The job is one sheet of the core that carries the magnets of a ten-pole servo rotor and returns their flux. The core is 55 mm long and sits on a 20 mm shaft seat by an interference fit. Its bore is honed to H6 after the sheets have been joined.

Ten rows of magnets lie round it, 36° apart. Each magnet is 8.5 mm wide, has a flat underside with its two long edges bevelled by 0.2 mm, is 3 mm thick at its middle and ends at radius 17.2 mm from the axis. The core must place the magnets sideways while their adhesive sets. The whole core passes on 7.5 N m at peak and turns at up to 6,700 rpm. Inertia should be low, because the motor reverses constantly. We build 30,000 motors a year.

Ten flats at 14.2 mm from the axis follow directly from the magnets: 17.2 less 3 mm. Between each two flats a rib 1 mm high holds the magnets apart. The flats are 8.6 mm wide, so each magnet has 0.05 mm of play a side and cannot drift while the adhesive sets.

The sheet is 0.35 mm electrical steel M270-35A with bonding varnish, stamped at high speed, stacked to height and baked. Bore and rim are cut in one stroke, so the magnets run true to the shaft. The bore is punched up to 0.06 mm small, and honing takes that off.

Ten holes of 2 mm lie under the middle of the poles, where the flux parts to both sides and the steel is least needed. They take about 9% off the sheet and leave 1.1 mm of steel to the bore and to the flat.

CAD program (CadQuery, mm):

```python
"""Rotor lamination."""

import cadquery as cq
from math import cos, radians, sin

SHEET = 0.35
PUNCH_R = 0.25
POLES = 10
CORE_FLAT, CORE_BORE, CORE_RIB = 14.2, 20, 1
CORE_HOLE, CORE_HOLE_R = 2, (CORE_FLAT + CORE_BORE / 2) / 2  # lightening holes under the poles
MAGNET_W = 8.5
MAGNET_PLAY = 0.05


def turned(point, angle):
    c, s = cos(radians(angle)), sin(radians(angle))
    return point[0] * c - point[1] * s, point[0] * s + point[1] * c


def all_round(points, count):
    """A half sector about +X, given outward to its border, mirrored and repeated."""
    sector = [*[(x, -y) for x, y in reversed(points)], *points]
    return [turned(p, k * 360 / count) for k in range(count) for p in sector]


CORE_OUTLINE = all_round([(CORE_FLAT, MAGNET_W / 2 + MAGNET_PLAY), (CORE_FLAT + CORE_RIB, MAGNET_W / 2 + MAGNET_PLAY)], POLES)


def make_rotor_lamination():
    """Ten flats for the magnets, with a rib between each two."""
    return (
        cq.Workplane("XY")
        .polyline(CORE_OUTLINE)
        .close()
        .extrude(SHEET)
        .edges("|Z")
        .fillet(PUNCH_R)
        .faces(">Z")
        .workplane(origin=(0, 0, 0))
        .hole(CORE_BORE)
        .polarArray(CORE_HOLE_R, 0, 360, POLES)
        .hole(CORE_HOLE)
    )


result = make_rotor_lamination()
```
